This plate parts a servo's motor room from its gears and places every shaft on one centre line (x from the body's middle, z from its underside); 30,000 a year. It closes a case ending at z 34.2 and a cover starting at z 37, both hollow from 1.7 mm inside a 63 mm disc cut 32.4 mm wide, sealed against water (toward the case by a gasket whose 0.85 mm bead is pressed into a 0.65 mm gap), with 2.5 mm screws at x ±24.8, y ±11.7. Below hang a motor at x -14.8 (face z 31.5, nose 6.2 x 1.8, M2 threads at y ±8.5, pinion to z 37), a potentiometer at x 15.2 (face z 27.5, 4 mm shaft upward through a 6.5 x 2.5 bush, screws 9.3 mm either side) and a board (top z 4.2, screws at x 15.2, y ±9.6); above stand 3 mm gear pins at x -1.6 and -14.8, the first with a 22.9 mm wheel at z 35 to 36.4 driven by the motor, the second with a gear resting at z 42.3 whose hood is 9.8 mm wide inside and whose 22.1 mm wheel runs at z 36.8 to 39, and an 8 x 12 x 3.5 bearing at x 15.2, z 37.7, under 250 N.

So many seats at different heights call for one moulding, in PA6-GF30 for stiffness. The floor is 1.9 mm thick, inside a rim that spigots into case and cover. A groove 0.74 mm deep round the upper spigot takes a 1 mm O-ring.

The pin at x -14.8 stands right above the motor's pinion. A 9 mm turret bridges the pinion, fits inside the gear's hood and holds the pin 3.9 mm deep. A window in its side lets the driven wheel reach the pinion. The motor's nose is a push fit in a 6.21 mm bore, so that bore sets the mesh and the two screws only hold the motor.

The bearing slides on a 7.98 mm post, hollow for the potentiometer's shaft. At the floor, 250 N x 4.75 mm on 44 mm³ is 27 MPa. Five low ribs round it stop the bearing's inner ring from below.

Two drafted pillars reach down to the board.

CAD program (build123d, mm):

```python
"""Gear deck."""

import math
from functools import cache
from typing import NamedTuple
from build123d import *

BODY_R, BODY_W, CORNER_R = 31.5, 32.4, 0.8
RIM = 0.1
SPIGOT, SPIGOT_WALL, SPIGOT_H = 1.8, 1.4, 1.4  # the rims that locate each layer in the next
DRAFT, INNER_DRAFT, INNER_R, LEAD_IN, PLAY = 0.5, 1, 0.6, 0.3, 0.15
CASE_Z = 4.2
CASE_H = 30
COVER_Z = 37
CASE_TOP = CASE_Z + CASE_H
GASKET_GAP = 0.65  # left between the layers when the screw pads meet the case
OUTPUT_X = 15.2


class Gear(NamedTuple):
    module: float
    teeth: int
    shift: float
    thinned: float  # the tooth's share of the backlash
    angle: float = 20  # pressure angle

    @property
    def pitch_r(self):
        return self.module * self.teeth / 2

    @property
    def tip_r(self):
        return self.pitch_r + self.module * (1 + self.shift)

    @property
    def root_r(self):
        return self.pitch_r - self.module * (1.25 - self.shift)


BARE, ANODISED = 0.03, 0.055  # anodised teeth are cut thinner by what the coat adds
MOTOR_PINION, WHEEL_1 = Gear(0.3, 13, 0.35, BARE), Gear(0.3, 75, -0.35, ANODISED)
PINION_1, WHEEL_2 = Gear(0.4, 12, 0.4, BARE), Gear(0.4, 54, -0.4, ANODISED)
PINION_3, OUTPUT_GEAR = Gear(0.8, 12, 0.25, BARE, 25), Gear(0.8, 30, -0.25, BARE, 25)
MIDDLE_X = OUTPUT_X - OUTPUT_GEAR.pitch_r - PINION_3.pitch_r
MOTOR_X = MIDDLE_X - WHEEL_1.pitch_r - MOTOR_PINION.pitch_r
PINION_1_Z = (34.9, 39.4)
WHEEL_2_Z = (36.8, 39)
PINION_2_Z = (42.3, 50.2)
PIN_D, PIN_TOP, MIDDLE_PIN_L, FAR_PIN_L = 3, 53.4, 21, 15
PIN_SEAT = 2.97
SMALL_CHAMFER = 0.15
LOWER_BEARING, LOWER_BEARING_Z = (8, 12, 3.5), 37.7
END_FLOAT = 0.2
POST_SLIP = 0.02
CHANNEL_R = 2.7
SCREW_X = 24.8
SCREW_Y = 11.7
SCREW_HOLE = 2.8
DECK_GROOVE_W = 1.25
DECK_GROOVE_H = 0.74
LENGTH = 75.7
BOSS_WALL = 1.7
RIB_T = 1.2
POST_R = 2.5
GEAR_ROOM = 0.5
FLOOR_Z = (32.8, 34.7)
TURRET_R, TURRET_FLAT, WINDOW_Z = 4.5, 2.9, 37.4
NOSE_PLAY = 0.01
POST_TOP, POST_BORE, POST_RIB_R, POST_RIBS = 41, 4.4, 4.65, (0, 60, 120, 240, 300)
PILOT_PLAY = 0.1
MOTOR_Z = 31.5
MOTOR_NOSE = (6.2, 1.8)
MOTOR_SCREW_Y = 8.5
MOTOR_SCREW_HOLE = 2.3
POT_Z = 27.5
POT_BUSH = (6.5, 2.5)
POT_EAR_X = 9.3
POT_EAR_T = 1
POT_SCREW_L = 6.5
POT_PILOT = 1.8
SMALL_BOSS_R = 2.4
BOARD = (53, 24.4, 1)
BOARD_Z = 3.2
BOARD_SCREW_Y = 9.6
BOARD_SCREW_L = 5
PILLAR_D = 3.8
PILLAR_PILOT = 1.4
SCREWS = [(sx * SCREW_X, sy * SCREW_Y) for sx in (-1, 1) for sy in (-1, 1)]
MOTOR_SCREWS = [(MOTOR_X, sy * MOTOR_SCREW_Y) for sy in (-1, 1)]
POT_SCREWS = [(OUTPUT_X + sx * POT_EAR_X, 0) for sx in (-1, 1)]
BOARD_SCREWS = [(OUTPUT_X, sy * BOARD_SCREW_Y) for sy in (-1, 1)]


def tan(angle):
    return math.tan(math.radians(angle))


def level(z):
    return Plane.XY.offset(z)


def height(span):
    return span[1] - span[0]


def edges_at(part, z):
    return part.edges().filter_by(lambda e: all(abs(e.position_at(t).Z - z) < 1e-4 for t in (0, 0.3, 1)))


def drafted(outline, z0, z1, angle):
    """The outline, true to size at z0, extruded to z1 with its walls leaning in by the angle."""
    with BuildPart() as prism:
        extrude(level(z0) * outline, abs(z1 - z0), dir=(0, 0, z1 - z0))
        draft(prism.faces().filter_by(Plane.XY, reverse=True), Plane((0, 0, z0), z_dir=(0, 0, z1 - z0)), angle)
    return prism.part


def pocket(outline, mouth, floor, angle):
    """The room that a core leaves: drafted, and rounded at its floor."""
    with BuildPart() as room:
        add(drafted(outline, mouth, floor, angle))
        fillet(edges_at(room, floor), INNER_R)
    return room.part


def discs(radius, *centres):
    with BuildSketch() as outline:
        with Locations(*centres):
            Circle(radius)
    return outline.sketch


def turned(*profile):
    """A solid of revolution about z from its (radius, z) corners."""
    with BuildPart() as solid:
        with BuildSketch(Plane.XZ):
            Polygon(*profile, align=None)
        revolve(axis=Axis.Z)
    return solid.part


def plan(inset, corner=CORNER_R):
    with BuildSketch() as outline:
        Circle(BODY_R - inset)
        Rectangle(LENGTH, BODY_W - 2 * inset, mode=Mode.INTERSECT)
        fillet(outline.vertices().filter_by(lambda v: abs(v.Y) > 1), corner)
    return outline.sketch


def corner_blocks(radius, reach=10):
    """Four blocks that are round about the case screws and run out into the corners."""
    with BuildSketch() as blocks:
        with GridLocations(2 * SCREW_X + reach, 2 * SCREW_Y + reach, 2, 2):
            RectangleRounded(reach + 2 * radius, reach + 2 * radius, radius)
    return blocks.sketch


def on_outline(point, inset):
    return abs(abs(point.Y) - BODY_W / 2 + inset) < 1e-3 or abs(math.hypot(point.X, point.Y) - BODY_R + inset) < 1e-3


def between_corners(inset, radius, corner=0):
    with BuildSketch() as outline:
        add(plan(inset))
        add(corner_blocks(radius), mode=Mode.SUBTRACT)
        if corner:
            fillet(outline.vertices().filter_by(lambda v: on_outline(v, inset)), corner)
    return outline.sketch


def spigot(radius):
    """Four lengths of rim that stop short of the corner blocks."""
    with BuildSketch() as outline:
        add(between_corners(SPIGOT, radius))
        add(plan(SPIGOT + SPIGOT_WALL), mode=Mode.SUBTRACT)
    return outline.sketch


def on_spigot_line(edge):
    return on_outline(edge.position_at(0.5), SPIGOT)


def raised_lip(outline, z):
    with BuildPart() as lip:
        extrude(level(z) * outline, SPIGOT_H)
        chamfer(edges_at(lip, z + SPIGOT_H).filter_by(on_spigot_line), LEAD_IN)
    return lip.part


def seat(d, mouth, floor, taper=0, lead=LEAD_IN):
    """A blind hole from mouth to floor in z, with its lead-in."""
    step = math.copysign(lead, floor - mouth)
    return turned((0, mouth), (d / 2 + lead, mouth), (d / 2, mouth + step), (d / 2 - abs(floor - mouth) * tan(taper), floor), (0, floor))


def deck_window():
    """The room for the motor's nose and pinion in the turret, open toward the first wheel. A tongue of the floor holds the nose on that side."""
    with BuildSketch() as window:
        add(discs(TURRET_R + GEAR_ROOM, (MOTOR_X, 0)))
        add(discs(WHEEL_1.tip_r + GEAR_ROOM, (MIDDLE_X, 0)), mode=Mode.INTERSECT)
        add(discs(MIDDLE_X - MOTOR_X - TURRET_FLAT - PLAY, (MIDDLE_X, 0)), mode=Mode.SUBTRACT)
        add(discs((MOTOR_NOSE[0] + NOSE_PLAY) / 2, (MOTOR_X, 0)))
    return drafted(window.sketch, MOTOR_Z, WINDOW_Z, DRAFT)


@cache
def make_gear_deck():
    under, floor = FLOOR_Z
    channel = CHANNEL_R + GEAR_ROOM
    with BuildSketch() as motor_seat:
        add(discs(TURRET_R, (MOTOR_X, 0)))
        add(discs(SMALL_BOSS_R, *MOTOR_SCREWS, (MOTOR_X - MOTOR_SCREW_Y, 0)))
        add(discs(PIN_D / 2 + BOSS_WALL, (MIDDLE_X, 0)))
        with Locations((MOTOR_X, 0)):
            Rectangle(RIB_T, 2 * MOTOR_SCREW_Y)
    with BuildSketch() as pot_seat:
        add(discs(POT_BUSH[0] / 2 + SPIGOT_WALL, (OUTPUT_X, 0)))
        add(discs(SMALL_BOSS_R, *POT_SCREWS))
        with Locations((OUTPUT_X, 0)):
            Rectangle(2 * POT_EAR_X, RIB_T)
            Rectangle(RIB_T, BODY_W - 2 * (SPIGOT + SPIGOT_WALL))  # stiffens the floor under the bearing's post
    with BuildSketch() as turret:
        add(discs(TURRET_R, (MOTOR_X, 0)))
        add(discs(MIDDLE_X - MOTOR_X - TURRET_FLAT, (MIDDLE_X, 0)), mode=Mode.SUBTRACT)
    with BuildSketch() as groove:
        add(plan(SPIGOT - DECK_GROOVE_W, CORNER_R + DECK_GROOVE_W))
        add(plan(SPIGOT), mode=Mode.SUBTRACT)
    with BuildPart() as deck:
        extrude(level(COVER_Z) * plan(RIM), CASE_TOP + GASKET_GAP - COVER_Z)
        extrude(level(COVER_Z) * plan(SPIGOT), CASE_TOP - COVER_Z)
        extrude(level(under) * between_corners(SPIGOT, channel), CASE_TOP - under)
        chamfer(edges_at(deck, under).filter_by(on_spigot_line), LEAD_IN)
        add(pocket(between_corners(SPIGOT + SPIGOT_WALL, channel + SPIGOT_WALL, CORNER_R), COVER_Z, floor, INNER_DRAFT), mode=Mode.SUBTRACT)
        extrude(level(WHEEL_2_Z[0] - GEAR_ROOM) * discs(WHEEL_2.tip_r + GEAR_ROOM, (MOTOR_X, 0)), height(WHEEL_2_Z), mode=Mode.SUBTRACT)
        extrude(level(COVER_Z) * groove.sketch, -DECK_GROOVE_H, mode=Mode.SUBTRACT)
        add(raised_lip(spigot(POST_R + GEAR_ROOM), COVER_Z))
        # Underside: seats of motor and potentiometer, pillars of the board
        extrude(level(MOTOR_Z) * motor_seat.sketch, under - MOTOR_Z)
        add(drafted(pot_seat.sketch, POT_Z, under, -INNER_DRAFT))
        add([drafted(discs(PILLAR_D / 2, place), BOARD_Z + BOARD[2], under, -DRAFT) for place in BOARD_SCREWS])
        # Top: turret over the motor pinion, thrust pad of the first gear, post of the lower bearing
        add(drafted(turret.sketch, floor, PINION_2_Z[0], DRAFT))
        extrude(level(floor) * discs(PINION_1.tip_r, (MIDDLE_X, 0)), PINION_1_Z[0] - floor)
        post = (LOWER_BEARING[0] - POST_SLIP) / 2
        with Locations((OUTPUT_X, 0)):
            add(turned((0, floor), (post, floor), (post, POST_TOP - LEAD_IN), (post - LEAD_IN, POST_TOP), (0, POST_TOP)))
        for angle in POST_RIBS:
            with Locations(Location((OUTPUT_X, 0, floor), (0, 0, angle))):
                Box(POST_RIB_R, RIB_T, LOWER_BEARING_Z - END_FLOAT - floor, align=(Align.MIN, Align.CENTER, Align.MIN))
        # Holes
        add(deck_window(), mode=Mode.SUBTRACT)
        with Locations((MIDDLE_X, 0)):
            add(seat(PIN_SEAT, PINION_1_Z[0], PIN_TOP - MIDDLE_PIN_L, lead=SMALL_CHAMFER), mode=Mode.SUBTRACT)
        with Locations((MOTOR_X, 0)):
            add(seat(PIN_SEAT, PINION_2_Z[0], PIN_TOP - FAR_PIN_L, lead=SMALL_CHAMFER), mode=Mode.SUBTRACT)
        with Locations((OUTPUT_X, 0)):
            add(seat(POT_BUSH[0] + PILOT_PLAY, POT_Z, POT_Z + POT_BUSH[1] + GEAR_ROOM), mode=Mode.SUBTRACT)
        add(drafted(discs(POST_BORE / 2, (OUTPUT_X, 0)), POST_TOP, POT_Z, -INNER_DRAFT), mode=Mode.SUBTRACT)
        with Locations(*POT_SCREWS):
            add(seat(POT_PILOT, POT_Z, POT_Z - POT_EAR_T + POT_SCREW_L + 2 * LEAD_IN), mode=Mode.SUBTRACT)
        with Locations(*BOARD_SCREWS):
            add(seat(PILLAR_PILOT, BOARD_Z + BOARD[2], BOARD_Z + BOARD_SCREW_L + 2 * LEAD_IN), mode=Mode.SUBTRACT)
        extrude(level(MOTOR_Z) * discs(MOTOR_SCREW_HOLE / 2, *MOTOR_SCREWS), floor - MOTOR_Z, mode=Mode.SUBTRACT)
        extrude(level(CASE_TOP) * discs(SCREW_HOLE / 2, *SCREWS), COVER_Z - CASE_TOP, mode=Mode.SUBTRACT)
    return deck.part


result = make_gear_deck()
```
